On a wafer dryer's spindle, this sleeve fills the space between the front bearing and the rotor's hub. It is also the turning half of a seal that must never touch.

Datum: the bearing's front face, z forward. The shaft is ground to 24.98 mm. The bearing's inner ring is 40 mm across at its face; nothing else there may be touched. The hub starts at z = 38 and is 44 mm across. One screw clamps hub, sleeve and bearing ring together with up to 10 kN.

Round the sleeve stand fixed parts: a cap with a 45 mm bore from z = 1 to 3.5, and seal rings with a 46 mm bore. Between the rings is a chamber 67 mm across, from z = 21 to 27, with a drain. Water that creeps in must be thrown off there, and none may reach the bearing along the shaft. Keep 1 mm clear in the rings and the chamber.

Speed is up to 3,200 rpm, in deionised water and nitrogen. 150 a year.

It is turned from 316L and electropolished, since rinse water reaches it. The body is 44 mm across, level with the hub, and runs 1 mm clear in the rings and 0.5 mm in the cap.

For the first 2 mm it is only 38 mm across, so it presses on the bearing's inner ring alone. That end is also the smallest section: 10 kN on 643 mm² is 16 MPa.

A ridge 64 mm across and 4 mm wide stands in the middle of the chamber, from z = 22 to 26. That leaves 1 mm each side and 1.5 mm round it. Water creeping along the sleeve has to climb the ridge, whose rim runs at 10.7 m/s at full speed, and is thrown into the drained chamber.

Water could still pass between sleeve and shaft. A groove in the bore, 28.1 mm across and centred at z = 32, takes an O-ring 25 × 2, squeezed 22 %. It sits near the wet end, so the joint behind it stays dry.

The model, in CadQuery:

```python
"""Seal sleeve."""

import cadquery as cq


def span(width, middle=0):
    return middle - width / 2, middle + width / 2


HUB_D = 44
NOSE_D, SLEEVE_L, RIDGE_D, RIDGE_T = 25, 38, 64, 4
SLEEVE_GROOVE, SLEEVE_GROOVE_D = span(2.65, 32), 28.1  # for an O-ring 25 x 2
LABYRINTH_T = 13
CAP_T = 11
RIDGE_Z = CAP_T + LABYRINTH_T


def turn(*profile):
    """Revolves a profile of (diameter, z) about z."""
    points = [(d / 2, z) for d, z in profile]
    return cq.Workplane("XZ").polyline(points).close().revolve(360, (0, 0), (0, 1))


(rear, front), (near, far) = span(RIDGE_T, RIDGE_Z), SLEEVE_GROOVE
sleeve = turn((NOSE_D, 0), (38, 0), (38, 2), (HUB_D, 2), (HUB_D, rear), (RIDGE_D, rear), (RIDGE_D, front), (HUB_D, front), (HUB_D, SLEEVE_L), (NOSE_D, SLEEVE_L))
sleeve = sleeve.cut(turn((NOSE_D, near), (SLEEVE_GROOVE_D, near), (SLEEVE_GROOVE_D, far), (NOSE_D, far)))

result = sleeve
```
